Clods and matted grass build up on a robotic mower's studded drive wheels, and a fixed piece behind each wheel has to knock them off. It mounts on the end of the 16 mm handle bar, which has an M5 thread in its end face. From that face, the tyre begins 58 mm outboard and ends at 110 mm. The axle lies 158 mm ahead of the bar's axis and 12 mm below it, and the stud tips run at a radius of 133 mm. The bar's bracket begins 29.8 mm inboard of the end face; its flat underside is 12 mm below the bar's axis. A jammed clod can push with 90 N at the tyre's middle, up or rearward. The piece lives in mud and sun. Two per mower, 4,000 a year.

The load acts 84 mm beyond the bar's end, so this is a cantilever that must be stiff both ways. Glass-filled nylon gives that in one moulding.

The bar enters a socket 29.7 mm deep that narrows from 16.6 to about 16.1 mm, so it slides on easily and ends up snug. An M5 screw through the end holds it. A tongue reaches inboard under the bracket with 0.1 mm of play and stops the piece from turning on the round bar.

The paddle is a 3 mm plate that hangs to 46 mm below the bar's axis and covers all but 2 mm of the tyre. A flange 20 mm wide runs along its top. For a rearward push, 90 N × 84 mm on the flange alone gives about 40 MPa, well within this nylon even when damp. The flange starts 20 mm inboard of the bar's end, so that it runs along the socket and hands over its load along that length. If it started at the bar's end, it would meet the socket's tapered nose over only about 12 mm of its width. On that width alone the same push gives 7,560 / (3 × 12² / 6) = 105 MPa, about all that this nylon bears when damp. The flange's edge stays 15 mm from the studs, so only thick clods are struck.

The piece is symmetrical front to back, so one mould serves both sides.

CAD program (CadQuery, mm):

```python
"""Scraper. A socket for the bar's end along x, with the paddle under it (-y); the tongue lies under the bar's bracket and keeps it from turning. The origin is on the bar's axis at the socket's mouth, 29.7 mm inboard of the bar's end face; x points outboard and y up."""

import math
import cadquery as cq

WALL = 3
CORNER = WALL / 2
SEAM_REAR = 133
BAR_Z = 145
BAR_D = 16
BAR_HALF = 138
SCRAPER_Y, SCRAPER_END, SCRAPER_TOP, SCRAPER_DROP = 108.3, 246, 7, 46


def rib(x, y, length, width, rise, draft=0.7):
    """A rib centred on (x, y) that stands on both faces of the plate and narrows by its draft."""
    half = cq.Workplane("XY").center(x, y).rect(length, width).extrude(rise, taper=draft)
    return half.union(half.mirror("XY"))


reach, socket, under = SCRAPER_END - SCRAPER_Y, BAR_HALF - SCRAPER_Y, SEAM_REAR - BAR_Z - 0.1

paddle = (
    cq.Workplane("XY")
    .workplane(offset=-2 * WALL)
    .polyline([
        (-16, under - 1),
        (-16, -SCRAPER_DROP + 6),
        (6, -SCRAPER_DROP),
        (reach - 6, -SCRAPER_DROP + 4),
        (reach, -SCRAPER_TOP - 1),
        (2, -SCRAPER_TOP - 1),
        (2, under - 1),
    ])
    .close()
    .extrude(4 * WALL)
)
for x, y, radius in [(-16, -SCRAPER_DROP + 6, 4), (6, -SCRAPER_DROP, 6), (reach - 6, -SCRAPER_DROP + 4, 16)]:
    paddle = paddle.edges(cq.selectors.NearestToPointSelector((x, y, 0))).fillet(radius)

top_rib = rib((socket + reach) / 2, -SCRAPER_TOP - 1.5, reach - socket, 3, 10)
tongue_rib = rib(-6.5, under - 1.6, 21, 3.2, 8, 0.5)
cross_rib = rib(socket - 8, (-9 + 4 - SCRAPER_DROP) / 2, 2, SCRAPER_DROP - 13, 5)
# The flange at its full length: it starts 20 mm inboard of the bar's end and runs along the socket
flange = rib((socket - 20 + reach) / 2, -SCRAPER_TOP - 1.5, reach - socket + 20, 3, 10)

sleeve = (
    cq.Workplane("XY")
    .polyline([
        (0, 0),
        (0, (BAR_D + 7) / 2),
        (socket - 3, (BAR_D + 7) / 2),
        (socket + 1.5, (BAR_D + 4) / 2),
        (socket + 3.5, 6),
        (socket + 3.5, 0),
    ])
    .close()
    .revolve(360, (0, 0, 0), (1, 0, 0))
)

bore_r = (BAR_D + 0.6) / 2
scraper_socket = (
    cq.Workplane("XY")
    .polyline([
        (0, 0),
        (0, bore_r),
        (socket, bore_r - socket * math.tan(math.radians(0.5))),
        (socket, 5.5 / 2),
        (socket + 3.5, 5.5 / 2),
        (socket + 3.5, 0),
    ])
    .close()
    .revolve(360, (0, 0, 0), (1, 0, 0))
)

scraper = (
    cq.Workplane("XY")
    .box(3 * reach, 3 * SCRAPER_DROP, WALL)
    .union(top_rib)
    .union(tongue_rib)
    .union(cross_rib)
    # The inside corners, where the ribs meet the plate
    .edges(cq.selectors.BoxSelector((-20, -SCRAPER_DROP, -2), (reach + 1, 0, 2)))
    .fillet(CORNER)
    .intersect(paddle)
    .union(tongue_rib)
    .union(cross_rib)
    .union(flange)
    .union(sleeve)
    .cut(scraper_socket)
)

result = scraper
```
